Four of these hold the upper platform of a small robot car over the lower one, so 20,000 are needed a year.

- The platforms' facing sides are 40 mm apart.
- Each platform is 2 mm thick, with a 2.4 mm hole on the post's axis. A 2.2 x 6 mm thread-forming screw comes through it from outside.
- The hole is 2.7 mm from the platform's edges, and a turning tyre passes 4.7 mm from the axis.
- Pupils want to screw light parts to the post's sides, at the 4.85 mm pitch that the platforms use.
- Worst load: the car, 0.5 kg with its payload, lifted by one corner of the upper platform, about 5 N of pull.

With a tyre 4.7 mm from the axis, a 5 mm square section leaves 2.2 mm. It also gives flat sides to screw parts to, and 1.6 mm of wall round a 1.75 mm hole.

Sawn bar would need eight drilled holes a piece, or 160,000 a year. I mould the post in ABS, lying down: the six cross holes form in the mould's opening direction, and a side core forms the hole in each end.

The screw reaches 6 - 2 = 4 mm into the post. The end hole is 5.2 mm deep, so the tip doesn't bottom. The six cross holes sit at 4.85 mm in the middle, and the outermost stay 1.8 mm clear of the end holes. At a cross hole 5 N gives 5 / (25 - 8.75) = 0.3 MPa, so strength doesn't set the size. A small cone at each end starts the screw.

CAD program (OpenSCAD, mm):

```openscad
// Post. Lies along x, with its cross holes along z.

$fn = 96;
eps = 0.01;

PILOT_D = 1.75;
LEAD_IN = 0.3;
GRID = 4.85;  // pitch of the cross holes, as on the platforms
POST_W = 5;
POST_L = 40;
POST_HOLES = 6;
POST_PILOT_L = 5.2;
POST_R = 0.4;  // rounding of the long edges

// Pilot hole up along z from its mouth at z = 0, with a 45 degree lead-in.
module end_pilot() {
    translate([0, 0, -eps])
        cylinder(d = PILOT_D, h = POST_PILOT_L + eps);
    translate([0, 0, -eps])
        cylinder(r1 = PILOT_D / 2 + LEAD_IN + eps, r2 = PILOT_D / 2 - eps, h = LEAD_IN + 2 * eps);
}

module post() {
    difference() {
        rotate([90, 0, 90])
            linear_extrude(POST_L, center = true)
                offset(r = POST_R) offset(delta = -POST_R)
                    square(POST_W, center = true);

        for (i = [0 : POST_HOLES - 1])
            translate([(i - (POST_HOLES - 1) / 2) * GRID, 0, 0])
                cylinder(d = PILOT_D, h = POST_W + 2 * eps, center = true);

        for (way = [1, -1])
            translate([way * POST_L / 2, 0, 0])
                rotate([0, -way * 90, 0])
                    end_pilot();
    }
}

post();
```
